This piece is the floor of a robot's slide-in water tank and presses the mop cloth. Datum: floor under the robot's centre, x forward, z up; tank home; mm.
- Tank top: crescent, radius 148 to 168, behind x -38, plus lobe, radius 46.5 about (-133.2, 32); joined at z 7.5. Screws at z 31.5: (-129, 93.8), (-162.3, 7.1), (-154.1, -30). 0.2 kg of water.
- Cloth: 2 thick, held by tapes 1 thick; the tank's weight must press it.
- Wicks: four, 6 across, 4 long.
- Tyres: radius 32.5, axle at x -12, inner faces y ±101. They must meet a 13 sill before the plate does.
- Robot's rails: lips z 8.2 to 9.6, y ±52 to ±55, x -116 to -78 and -62 to -14; underside z 12; end stop x -12.5. At each lip's rear end the top falls by 0.8 over 15, and the outer edge runs in from y ±55 to ±51.4 over 10.
- Latch: edge at x -102, z 8.5, lifting at 6.4 N/mm. At most 12 N in, 25 N out.
- 60,000 a year.

For its weight to press the cloth, the tank must float. Four hooks have lips from z 10.0 to 11.5, which leaves 0.4 mm over the rails and 0.5 mm under the robot. Windows in the plate below the lips let a plain two-part mould form them in ABS.

The plate is 2.5 mm thick, with 1 mm pockets for the tapes, so it bears on nearly the whole cloth. Ahead of x -12 it sweeps up at 14 degrees and ends at x 7. At 13 mm height the tyre reaches x 14 and meets the sill first.

A ledge and tongue follow the crescent for the weld to the tank top, and three posts take screws. Wick holes of 5.6 mm grip the felt.

Two ribs lift the latch by 1.5 mm, or 9.6 N. Their 25 degree front eases the tank in; the 55 degree rear holds it.

The part in CadQuery (millimetres):

```python
"""Tank base."""

import cadquery as cq
from math import acos, atan2, cos, degrees, radians, sin, sqrt, tan

DRAFT = 1
DEEP_DRAFT = 0.6  # polished walls deeper than 15
SMALL_PILOT = 1.75
SIDES = (-1, 1)  # right, left
UNDER_Z = 12
TANK_R = 168
TANK_INNER = 148
TANK_FRONT, HORN_X, HORN_Y = -53, -38, 144
TANK_UNDER = 2
TANK_FLOOR = 4.5
TANK_SEAM = 7.5
HORN_R = 10
LOBE_ANGLE, LOBE_AT, LOBE_R, LOBE_BLEND = 166.5, 137, 46.5, 18
TANK_SCREWS = ((159.5, 144), (162.5, 177.5), (157, 191))  # radius, angle
TANK_POST_Z = 31.5
WICK_R, WICK_D, WICK_L, WICK_ANGLES = 156.5, 6, 4, (130, 163, 197, 230)
MOP_X = 7
MOP_Y = 88
CLOTH_R = 162
TIP_X = -12
TIP_ANGLE = 14
TIP_BEND = 16
TIP_TOP = 7.8
TAPE, EDGE_TAPE, TAPE_T = (25, 80), (12, 160), 1
WING_TAPE, REAR_TAPE, EDGE_TAPE_AT = (-68, 98), (132, 24), 8.3  # x and y; radius and angle; along the tip
RAIL_Y, RAIL_Z, RAILS = 52, (8.2, 9.6), ((-116, -78), (-62, -14))
HOOK_Z, LEAD_IN = (RAIL_Z[1] + 0.4, UNDER_Z - 0.5), (15, 0.85)  # the lips thin by this over this length: they find each other from 4 aside and 1.5 low
DETENT_X = -100


def polar(r, angle):
    return r * cos(radians(angle)), r * sin(radians(angle))


def lean(height, draft=DEEP_DRAFT):
    return height * tan(radians(draft))


def pad(x0, x1, y0, y1, z0, z1, draft=DRAFT):
    """A drafted block; its sizes hold at z0."""
    plan = cq.Workplane("XY", origin=((x0 + x1) / 2, (y0 + y1) / 2, z0)).rect(x1 - x0, y1 - y0)
    return plan.extrude(z1 - z0, taper=draft)


def post(places, d, z0, z1, draft=DRAFT):
    """Drafted round posts, d across at z0."""
    height, way = abs(z1 - z0), cq.Vector(0, 0, 1 if z1 > z0 else -1)
    solids = []
    for x, y in places:
        foot = cq.Vector(x, y, z0)
        if draft:
            solids.append(cq.Solid.makeCone(d / 2, d / 2 - lean(height, draft), height, foot, way))
        else:
            solids.append(cq.Solid.makeCylinder(d / 2, height, foot, way))
    return cq.Workplane(obj=cq.Compound.makeCompound(solids))


def bore(body, places, d, z0, z1, draft=0, lead=0):
    """Cored holes that open at z0, with a lead-in there."""
    body = body.cut(post(places, d, z0, z1, draft))
    if lead:
        body = body.cut(post(places, d + 2 * lead, z0, z0 + (lead if z1 > z0 else -lead) * 1.2, 45))
    return body


def across(points, reach=200):
    """Extrudes a side view of (x, z) to both sides."""
    return cq.Workplane("XZ", origin=(0, reach, 0)).polyline(points).close().extrude(2 * reach)


TAPES = []
for side in SIDES:
    rear = 180 + side * REAR_TAPE[1]
    TAPES.append(cq.Location((WING_TAPE[0], side * WING_TAPE[1], TANK_UNDER)))
    TAPES.append(cq.Location((*polar(REAR_TAPE[0], rear), TANK_UNDER), (0, 0, rear)))
TIP = cq.Location((TIP_X, 0, TANK_UNDER), (0, -TIP_ANGLE, 0))
TANK_POSTS = [polar(r, angle) for r, angle in TANK_SCREWS]
WICKS = [polar(WICK_R, angle) for angle in WICK_ANGLES]


def tank_outline(inset, z):
    """The tank's rim with the filler's lobe, cut off in front with rounded horns."""
    far, near = TANK_R + LOBE_BLEND, LOBE_R + LOBE_BLEND
    spread = degrees(acos((far ** 2 + LOBE_AT ** 2 - near ** 2) / (2 * far * LOBE_AT)))
    blend_x, blend_y = polar(far, spread)
    swing = degrees(atan2(blend_y, blend_x - LOBE_AT))
    horn_x = HORN_X - HORN_R
    horn_y = sqrt((TANK_R - HORN_R) ** 2 - horn_x ** 2)
    horn = degrees(atan2(horn_y, horn_x))
    first, last = LOBE_ANGLE - spread, LOBE_ANGLE + spread
    arcs = (  # centre, radius, from angle, to angle
        ((horn_x, horn_y), HORN_R - inset, 0, horn),
        ((0, 0), TANK_R - inset, horn, first),
        (polar(far, first), LOBE_BLEND + inset, first + 180, LOBE_ANGLE - swing + 180),
        (polar(LOBE_AT, LOBE_ANGLE), LOBE_R - inset, LOBE_ANGLE - swing, LOBE_ANGLE + swing),
        (polar(far, last), LOBE_BLEND + inset, LOBE_ANGLE + swing + 180, last + 180),
        ((0, 0), TANK_R - inset, last, 360 - horn),
        ((horn_x, -horn_y), HORN_R - inset, 360 - horn, 360),
    )
    path = cq.Workplane("XY", origin=(0, 0, z)).moveTo(HORN_X - inset, -horn_y).lineTo(HORN_X - inset, horn_y)
    for (x, y), r, start, end in arcs:
        (mid_x, mid_y), (end_x, end_y) = polar(r, (start + end) / 2), polar(r, end)
        path = path.threePointArc((x + mid_x, y + mid_y), (x + end_x, y + end_y))
    return path.close().val()


def front_outline(inset, z):
    """The opening between the horns."""
    x, y = TANK_FRONT - inset, HORN_Y + inset
    return cq.Wire.makePolygon([cq.Vector(*p, z) for p in ((x, -y), (20, -y), (20, y), (x, y))], close=True)


def inner_outline(inset, z):
    return cq.Wire.makeCircle(TANK_INNER + inset, cq.Vector(0, 0, z), cq.Vector(0, 0, 1))


def chamber(z0, z1, inset=0.0, draft=0):
    """The chamber's plan, raised from z0 to z1; the walls lean in by the draft, or out if it is negative."""
    levels = ((inset, z0), (inset + lean(z1 - z0, draft), z1))
    rim, front, inner = [
        cq.Workplane(obj=cq.Solid.makeLoft([outline(*level) for level in levels], True))
        for outline in (tank_outline, front_outline, inner_outline)
    ]
    return rim.cut(front).cut(inner)


def mop_plate(r, front, z0, z1):
    disc = cq.Workplane("XY", origin=(0, 0, z0)).circle(r).extrude(z1 - z0)
    disc = disc.cut(pad(TANK_FRONT, 200, -200, 200, z0 - 1, z1 + 1, draft=0))
    return disc.union(pad(-100, front, -MOP_Y, MOP_Y, z0, z1, draft=0).edges("|Z").fillet(6))


HOOKS = [(x1 - 26, x1 + 1.5) for x0, x1 in RAILS]


def hook_window(x0, x1):
    """The room under a hook's lip, which thins toward the front."""
    window = pad(x0 - 0.3, x1 + 0.3, RAIL_Y - 0.1, RAIL_Y + 3.5, TANK_UNDER, HOOK_Z[1])
    window = window.cut(across([(x0 - 1, HOOK_Z[0]), (x1 - LEAD_IN[0], HOOK_Z[0]), (x1 + 1, HOOK_Z[0] + LEAD_IN[1]), (x1 + 1, UNDER_Z), (x0 - 1, UNDER_Z)]))
    return window.mirror("XZ", union=True)


def swept_up(z):
    """All that lies above a level of the mop plate, which bends up into its tip."""
    rest = z - TANK_UNDER
    knee = TIP_X - rest * tan(radians(TIP_ANGLE / 2))
    body = across([(-200, z), (knee, z), (knee + 40, z + 40 * tan(radians(TIP_ANGLE))), (knee + 40, 30), (-200, 30)])
    return body.edges(cq.selectors.NearestToPointSelector((knee, 0, z))).fillet(TIP_BEND - rest)


def make_tank_base():
    base = mop_plate(CLOTH_R, MOP_X, TANK_UNDER, TIP_TOP).union(chamber(TANK_UNDER, TIP_TOP))
    base = base.intersect(swept_up(TANK_UNDER)).cut(swept_up(TANK_FLOOR))

    for places, (length, width) in ((TAPES, TAPE), ([TIP * cq.Location((EDGE_TAPE_AT, 0, 0))], EDGE_TAPE)):
        pocket = pad(-length / 2 - 0.5, length / 2 + 0.5, -width / 2 - 0.5, width / 2 + 0.5, -0.1, TAPE_T, draft=TIP_ANGLE + 2)
        for place in places:
            base = base.cut(cq.Workplane(obj=pocket.val().moved(place)))

    for inner, outer, foot, top in ((3.4, 0, TANK_FLOOR, TANK_SEAM), (3.2, 2, TANK_SEAM, TANK_SEAM + 1.5)):  # weld ledge and its locating tongue
        base = base.union(chamber(foot, top, outer, DRAFT).cut(chamber(foot, top, inner, -DRAFT)))

    base = base.union(post(TANK_POSTS, 5.2, TANK_FLOOR, TANK_POST_Z, DEEP_DRAFT))
    base = bore(base, TANK_POSTS, SMALL_PILOT, TANK_POST_Z, TANK_POST_Z - 6.5, lead=0.3)
    base = bore(base, TANK_POSTS, 2.6, TANK_UNDER, TANK_POST_Z - 8, DEEP_DRAFT)
    base = base.union(post(WICKS, WICK_D + 2.4, TANK_FLOOR, TANK_UNDER + WICK_L, 0))
    base = bore(base, WICKS, WICK_D - 0.4, TANK_UNDER, TANK_UNDER + WICK_L, lead=0.4)

    for x0, x1 in HOOKS:
        hooks = (  # their front ends flare
            cq.Workplane("XY", origin=(0, 0, TANK_FLOOR))
            .polyline([(x0, RAIL_Y + 0.3), (x1 - 6, RAIL_Y + 0.3), (x1, RAIL_Y + 3.8), (x1, RAIL_Y + 5.4), (x0, RAIL_Y + 5.4)])
            .close()
            .extrude(HOOK_Z[1] - TANK_FLOOR, taper=DEEP_DRAFT)
            .mirror("XZ", union=True)
        )
        base = base.union(hooks).cut(hook_window(x0, x1))

    for side in SIDES:
        ramp = (
            cq.Workplane("XZ", origin=(DETENT_X, side * 3 + 1, TANK_FLOOR))
            .polyline([(-4.25, 0), (5.45, 0), (5.1, 3.3), (0.4, 5.5), (-0.4, 5.5)])
            .close()
            .extrude(2)
        )
        base = base.union(ramp)
    return base


result = make_tank_base()
```
